A worm gear motor pushes a spring-loaded tow pin down by way of a crank and a roller. We need the crank; distances are from the motor's mounting face along its shaft.

- Shaft: 10 mm diameter, ending at 20, with a flat 4 mm from its axis between 8 and 20.
- The roller, a 608 ball bearing (8 x 22 x 7), turns on an M8 screw, 30 mm from the shaft's axis. A 1 mm shim under its inner ring keeps the outer ring off the crank.
- A wall fills the space up to 4. The pin's block passes beyond 22, and the roller must run over that block.
- The roller's push is up to 244 N; the motor gives 7 N m rated and 14 N m at peak.
- Half a turn per stroke, about 60 mm in all.
- The crank must come off for service.
- Dusty hall; 400 a year.

Between wall and block there are 18 mm, and the crank uses 12 of them: one flat piece of S235, laser-cut to two rounds of 13 and 9 mm radius joined by straight flanks.

Stress does not set the thickness. 244 N x 30 mm gives 7.3 N m and only about 6 MPa beside the shaft hole. The fixings do: 12 mm leaves 3 mm of metal on each side of an M6 set screw, and it gives the roller's M8 screw a full thread without a nut on the wall's side.

The set screw enters from the end opposite the roller and bears on the shaft's flat, which sets the crank's angle to the motor. The 10 mm hole is reamed for a slip fit. It is plugged during zinc plating, since 8 µm on each side would close the fit.

The part in build123d (millimetres):

```python
"""Pin crank. The shaft's axis is z; the face toward the wall lies at z = 0, which is 9 mm from the motor's mounting face."""

import math
from build123d import *

STROKE = 52
ROLLER_CLEAR = 8  # the roller parks so far above the raised block
THROW = (STROKE + ROLLER_CLEAR) / 2
CRANK_T = 12
CRANK_HUB_R = 13
CRANK_END_R = 9
CRANK_GRUB = 6
WORM_SHAFT = 10
DOWN = (Align.CENTER, Align.CENTER, Align.MAX)
CUT = Mode.SUBTRACT


def sin(degrees):
    return math.sin(math.radians(degrees))


def cos(degrees):
    return math.cos(math.radians(degrees))


def facing(origin, way, x_dir=None):
    """A place whose z axis points that way."""
    return Location(Plane(origin, x_dir=x_dir, z_dir=way))


def circles(points, d, mode=Mode.ADD):
    """Discs added to the sketch at hand, or cut from it."""
    with Locations(*points):
        Circle(d / 2, mode=mode)


def drill(places, d, depth):
    """Flat-bottomed holes in the part at hand, down each place's z axis."""
    with Locations(*places):
        Cylinder(d / 2, depth, align=DOWN, mode=CUT)


def crank_outline():
    lean = math.degrees(math.asin((CRANK_HUB_R - CRANK_END_R) / THROW))
    flank = [(CRANK_HUB_R * sin(lean), CRANK_HUB_R * cos(lean)), (THROW + CRANK_END_R * sin(lean), CRANK_END_R * cos(lean))]
    with BuildSketch() as sketch:
        Circle(CRANK_HUB_R)
        circles([(THROW, 0)], 2 * CRANK_END_R)
        Polygon(*flank, *[(x, -y) for x, y in flank[::-1]], align=None)
    return sketch.sketch


with BuildPart() as crank:
    extrude(crank_outline(), CRANK_T)
    drill([(0, 0, CRANK_T)], WORM_SHAFT, CRANK_T)
    drill([(THROW, 0, CRANK_T)], 8, CRANK_T)
    drill([facing((-CRANK_HUB_R, 0, CRANK_T / 2), (-1, 0, 0))], CRANK_GRUB, CRANK_HUB_R - 1)

result = crank.part
```
